Two loose pistons push a pin to and fro in a slotted cylinder. Design the piston; both are alike. Positions are along the bore from the slide's middle.
- Bore: 16 H8, honed, out to 38.5 mm, where it widens.
- Pin: 6 mm across, hanging through the bore. Its centre moves ±10 mm, or ±10.5 mm if the outside stops are backed off.
- A slot in the top of the bore ends at 13.5 mm. A 6.5 mm hole lies in the underside at 0. The seal may cross neither these nor the bore's wider end.
- End cover: inner face at 41.1 mm. The piston must not touch it.
- Air: 7 bar at most, so 141 N onto the pin. Up to 400 mm/s.
- 5 to 60 °C, greased.
- Needed: 4,000 a year.

The pin's travel fixes where the seal can go. Measured from the end that touches the pin, it must lie beyond 13.5 + 7.5 = 21 mm to stay off the slot, and within 38.5 − 13.5 = 25 mm to stay in the bore. My groove runs from 21.9 to 24.5 mm. The whole piston is 26 mm long, which leaves 1.6 mm to the cover at the extreme.

I turn it from acetal rod in one chucking: it is light, slides well on steel and needs no mould. The head is 15.85 mm across. From 20 to 60 °C it grows by about 0.07 mm, which the 0.15 mm of clearance takes. It is 10 mm long, so it never reaches the hole in the underside.

Behind it a 13 mm stem runs clear of the bore and meets the pin. The seal is a 12 x 2 O-ring on a 12.4 mm groove, stretched 3% and squeezed 10% to keep drag low.

CAD program (build123d, mm):

```python
"""Piston. Its pressure face is at z = 0; the stem's end bears on the drive pin."""

from build123d import *

EDGE = 0.4  # chamfer on machined edges
BORE_D = 16
PISTON_D, PISTON_L, PISTON_HEAD_L, PISTON_STEM_D = BORE_D - 0.15, 26, 10, 13
PISTON_GROOVE_D = 12.4
PISTON_GROOVE_W = 2.6
PISTON_LAND = 1.5
DOWN = (Align.CENTER, Align.CENTER, Align.MAX)


def ring_groove(bore, outer, width):
    with BuildPart() as groove:
        Cylinder(outer / 2, width, align=DOWN)
        Cylinder(bore / 2, width, align=DOWN, mode=Mode.SUBTRACT)
    return groove.part


with BuildPart() as piston:
    Cylinder(PISTON_D / 2, PISTON_HEAD_L, align=DOWN)
    chamfer(piston.edges().filter_by(GeomType.CIRCLE), EDGE)
    Cylinder(PISTON_STEM_D / 2, PISTON_L, align=DOWN)
    chamfer(piston.edges().group_by(Axis.Z)[0], EDGE)
    with Locations((0, 0, -PISTON_LAND)):
        add(ring_groove(PISTON_GROOVE_D, BORE_D, PISTON_GROOVE_W), mode=Mode.SUBTRACT)

result = piston.part
```
